This part carries the spindle, light source and circuit board of an optical encoder on the back of a motor. Distances run from its front joint face; angles and coordinates are as seen from the front.

- In front: a spacer with a 72 bore, glued on all round in a fixture that centres it on the bearing bore, and four M4 screws on a 94 circle at 45°. From 9 mm ahead: a wall with a 32 hole round the shaft line.
- Spindle: two bearings 8 × 19 × 6 with a 1 mm ring between them, from 1.5 mm behind to 11.5 mm ahead, bonded in. A hub 14 across passes through to the rear.
- Glass disc, 48 across: 9 to 10 mm behind.
- Light source: 8 × 8, 7 high, at radius 20 and 90°. Its top stands 6 mm behind.
- Board, 68 across: 12.2 mm behind. Three M3 on a 60 circle at 30°, 150° and 270°; two 2 mm dowels at 0° and 180°.
- Cover: 76 register, sealed by an O-ring; M3 at (24, -38), (38, 24) and their opposites.
- Outline within 90 × 90. Up to 100 °C.
- 6,000 a year.

Everything here serves one relation: the board's sensor must sit true to the spindle. One rigid piece carries both. Its posts, tube and floor are thin and many, which suits pressure die casting in A380. The outer wall is the exception: it is 9.5 mm thick at the flats and about 18 at the corners, and can hold pores, so the first castings must be sawn through there.

The floor is 2.5 mm thick and lies inside the front pilot, so it adds nothing to the depth of the body. A tube 25 across rises from it round the bearings. A lip with a 16.5 hole stops the rear bearing and lets the 14 mm hub through.

Five posts, three tapped and two for dowels, are joined to the outer wall by webs and faced to 12.2 mm together. The light source is 7 mm high and may stand only 6 behind the face, so its pocket is 1 mm deep.

The body is an octagon of 85, which leaves metal round the M4 holes. Pilot and bearing bore are turned in one chucking. The posts and the 76 register are then turned from that bore.

The part in build123d (millimetres):

```python
"""Encoder base."""

import functools
import math
from build123d import *

CUT = Mode.SUBTRACT
STOCK = 0.5
CORE_DRAFT = 2  # degrees, on the posts and on the tube ahead of the floor
PLAY = 0.06  # of a spigot in its recess, on the diameter
LEAD = 0.5  # lead-in chamfer
THREADS = {2.5: 0.45, 3: 0.5, 4: 0.7, 5: 0.8, 8: 1.25}  # size: pitch
TAP_DRILL = {2.5: 2.05, 3: 2.5, 4: 3.3, 5: 4.2, 8: 6.8}
CLEAR = {2.5: 2.9, 3: 3.4, 4: 4.5, 5: 5.5, 8: 9}
DRILL_POINT = 140
BASE_L = 6.5
OCTAGON, OCTAGON_SIDE = 85, 60
REGISTER_D = 76
REGISTER_BORE = 70
REGISTER_L = 2.5
BASE_PILOT, BASE_FLOOR, BASE_ROOM, SPACER_PLAY = 72, 2.5, 66, 0.2
SPINDLE_BEARING, SPINDLE_SEAT = (8, 19, 6), -1.5  # two 698, and the rear one's place against the base's front face
TUBE_D, TUBE_FROM, TUBE_TO, TUBE_HOLE, TUBE_BOND = 25, -3, 12, 16.5, 0.02  # the base's tube round them
BASE_SCREW_CIRCLE = 94
COVER_SCREWS = [(-24, 38), (-38, -24), (24, -38), (38, 24)]
BOARD_POST = 7
BOARD_CIRCLE = 60
BOARD_POSTS_AT = (30, 150, 270)
DOWEL = (2, 6)
DOWEL_DEEP = 5.5
DOWELS_AT = (0, 180)
CODE_T = 1
CODE_Z = 9
TRACK_R = 20
LAMP = 8
LAMP_SUNK = 1
DETECTOR, MASK_T, MASK_GAP = (7, 5, 1.5), 0.5, 0.2
BOARD_POST_H = CODE_Z + CODE_T + MASK_GAP + MASK_T + DETECTOR[2]


def polar(radius, angle):
    return radius * math.cos(math.radians(angle)), radius * math.sin(math.radians(angle))


def on_circle(diameter, angles):
    return [polar(diameter / 2, a) for a in angles]


def lean(length, angle):
    return length * math.tan(math.radians(angle))


BASE_SCREWS = on_circle(BASE_SCREW_CIRCLE, range(45, 360, 90))
BOARD_POSTS = on_circle(BOARD_CIRCLE, BOARD_POSTS_AT)
DOWELS = on_circle(BOARD_CIRCLE, DOWELS_AT)


def prism(sketch, z0, z1, draft=0, mode=Mode.ADD):
    """Extrudes a sketch from z0 to z1, narrowing by its draft."""
    faces = [face.moved(Pos(0, 0, z0)) for face in sketch.faces()]
    extrude([f if f.normal_at().Z * (z1 - z0) > 0 else -f for f in faces], amount=abs(z1 - z0), taper=draft, mode=mode)


def circles(diameter, places=((0, 0),)):
    with BuildSketch() as sketch:
        with Locations(*places):
            Circle(diameter / 2)
    return sketch.sketch


def oblong(length, width, radius=0, places=((0, 0),)):
    with BuildSketch() as sketch:
        with Locations(*places):
            RectangleRounded(length, width, radius) if radius else Rectangle(length, width)
    return sketch.sketch


def half_section(points):
    """A closed outline of (radius, z), to revolve about z."""
    with BuildSketch(Plane.XZ) as sketch:
        with BuildLine():
            Polyline(*points, close=True)
        make_face()
    return sketch.sketch


def turn_off(contour, free):
    """Takes away all that lies between a turned contour of (radius, z) and the height free."""
    revolve(half_section([*contour, (contour[-1][0], free), (contour[0][0], free)]), Axis.Z, mode=CUT)


def spigot(diameter, length, z, way, play=PLAY):
    """Contour of a spigot that stands on the face at z."""
    r, end = (diameter - play) / 2, z + way * length
    return [(r, z), (r, end - way * LEAD), (r - LEAD, end)]


def drill_depth(size, depth):
    """Full-diameter depth of the hole under a thread."""
    return depth + 2 * THREADS[size]


def tap(size, depth, places):
    """Blind tapped holes, each down the -z of its place."""
    core, deep = TAP_DRILL[size] / 2, drill_depth(size, depth)
    with BuildPart() as hole:
        revolve(half_section([(0, 1), (size / 2, 1), (size / 2, -depth), (core, -depth), (core, -deep), (0, -deep - lean(core, 90 - DRILL_POINT / 2))]), Axis.Z)
    add([hole.part.moved(place) for place in places], mode=CUT)


def from_rear(points, z):
    return [Pos(x, y, z) * Rot(180, 0, 0) for x, y in points]


def octagon():
    a, b = OCTAGON / 2, OCTAGON_SIDE / 2
    with BuildSketch() as sketch:
        Polygon((a, b), (b, a), (-b, a), (-a, b), (-a, -b), (-b, -a), (b, -a), (a, -b))
        fillet(sketch.vertices(), 2)
    return sketch.sketch


TUBE_BORE_R = (SPINDLE_BEARING[1] + TUBE_BOND) / 2
BASE_FRONT = [(OCTAGON * 0.65, 0), *spigot(BASE_PILOT, BASE_FLOOR, 0, 1, SPACER_PLAY)]
BASE_BORE = [(TUBE_D / 2 + 1, TUBE_TO), (TUBE_BORE_R + 0.4, TUBE_TO), (TUBE_BORE_R, TUBE_TO - 0.4), (TUBE_BORE_R, SPINDLE_SEAT), (TUBE_HOLE / 2 - 0.5, SPINDLE_SEAT)]
BASE_REAR = [(OCTAGON * 0.65, -BASE_L), *spigot(REGISTER_D, REGISTER_L, -BASE_L, -1), (REGISTER_BORE / 2 - 0.2, -BASE_L - REGISTER_L)]
BOARD_THREAD = 7.5


@functools.cache
def base_casting():
    back, end, lip = -BASE_L - STOCK, TUBE_TO + STOCK, SPINDLE_SEAT + STOCK
    with BuildPart() as casting:
        prism(octagon(), STOCK, back, 1.5)
        prism(circles(BASE_PILOT + 2.4 * STOCK), STOCK, BASE_FLOOR, 3)
        prism(circles(REGISTER_D + 2.4 * STOCK), back, back - REGISTER_L, 3)
        prism(circles(REGISTER_BORE), back - REGISTER_L, back, 3, CUT)
        with BuildSketch(mode=Mode.PRIVATE) as room:
            Circle(BASE_ROOM / 2)
            for angle in BOARD_POSTS_AT + DOWELS_AT:
                with Locations(polar(BASE_ROOM / 2, angle)):
                    Rectangle(BASE_ROOM - BOARD_CIRCLE, BOARD_POST - 1, rotation=angle, mode=CUT)  # ties each post to the wall
        prism(room.sketch, back, 0, 3, CUT)
        prism(circles(BOARD_POST + 1, BOARD_POSTS + DOWELS), 0, -BOARD_POST_H - STOCK, CORE_DRAFT)
        prism(circles(TUBE_D), BASE_FLOOR, end, CORE_DRAFT)
        prism(circles(TUBE_D), 0, TUBE_FROM, 3)
        prism(circles(SPINDLE_BEARING[1] - 2 * STOCK), end, lip, 1.5, CUT)
        prism(circles(TUBE_HOLE), lip, TUBE_FROM, 3, CUT)
        prism(oblong(LAMP + 0.4, LAMP + 0.4, 0.8, [(0, TRACK_R)]), 0, LAMP_SUNK, 5, CUT)
    return casting.part


with BuildPart() as base:
    add(base_casting())
    turn_off(BASE_FRONT, 20)
    turn_off(BASE_BORE, 20)
    turn_off(BASE_REAR, -20)
    prism(circles(REGISTER_D), -BOARD_POST_H, -20, mode=CUT)
    prism(circles(CLEAR[4], BASE_SCREWS), 1, -20, mode=CUT)
    prism(circles(3, COVER_SCREWS), 1, -20, mode=CUT)
    prism(circles(DOWEL[0], DOWELS), -BOARD_POST_H, DOWEL_DEEP - BOARD_POST_H, mode=CUT)
    tap(3, BOARD_THREAD, from_rear(BOARD_POSTS, -BOARD_POST_H))

result = base.part
```
